Two pairs of these tie a gripper's sliding yoke to its finger levers, one on each side of both. The datum is the pin in the yoke; the pin in the lever is 31.4 mm away. Both pins are 3 mm across and 14 mm long, and turn freely in yoke and lever, which are each 10 mm wide there. Nothing else keeps the pins from sliding out. Beside the yoke and lever there is room up to 7.4 mm from the middle plane.

At the motor's peak the yoke pulls with 204 N, shared by four of your parts, and it pushes as hard when the fingers open. The part swings through about 10° in all. It works indoors, close to people's hands. Four go into each gripper, so we need 2,400 a year.

Each link carries 204/4 = 51 N, so strength hardly matters; a flat strip with two holes will do. It is laser-cut from 1.5 mm stainless steel 304, which needs no coating, and tumbled to take off the burrs.

The ends are round, 6.2 mm across. Beside a hole the section is (6.2 − 2.97) × 1.5 = 4.8 mm², which gives about 11 MPa.

The holes are 2.97 mm, so the links grip the 3 mm pins, and the pins turn in yoke and lever. Each pair of links then holds its own pins, with no clips or heads. With 0.15 mm of play beside the 10 mm yoke, a link's outer face is 6.65 mm from the middle, inside the 7.4 mm allowed. The grip is only 0.03 mm, and a laser holds such a hole to about ±0.05 mm, so some pins would sit loose if the holes were only cut. They are therefore cut at 2.8 mm and reamed to 2.97 mm before tumbling, and the first sheet's holes must be gauged before the rest are reamed.

The model, in CadQuery:

```python
"""Link. The origin lies midway between the holes, on the face toward the yoke; the yoke's pin, the brief's datum, is at x = -15.7."""

import math
import cadquery as cq

FACE = 17.5  # height from the arm's last joint to the face that the gripper is bolted to
SOCKET_T = 7
SEAT = FACE + SOCKET_T  # height from the same joint to the floor under the yoke
PIVOT = (30.5, 70)
CLOSE = 17
SQUEEZE = 3.5
ARM_R = 13.5
ARM_ANGLE = -147
LINK_HOLE = 2.97
LINK_BOSS = 3.1
YOKE_X = 23
YOKE_R = 3.3
LINK_T = 1.5


def polar(radius, angle, centre=(0, 0)):
    return centre[0] + radius * math.cos(math.radians(angle)), centre[1] + radius * math.sin(math.radians(angle))


def arm_pin(swing):
    return polar(ARM_R, ARM_ANGLE + swing, PIVOT)


LINK_L = round(math.dist(arm_pin(CLOSE + SQUEEZE), (YOKE_X, SEAT + YOKE_R)), 1)

result = (
    cq.Workplane("XY")
    .slot2D(LINK_L + 2 * LINK_BOSS, 2 * LINK_BOSS)
    .pushPoints([(-LINK_L / 2, 0), (LINK_L / 2, 0)])
    .circle(LINK_HOLE / 2)
    .extrude(LINK_T)
)
```
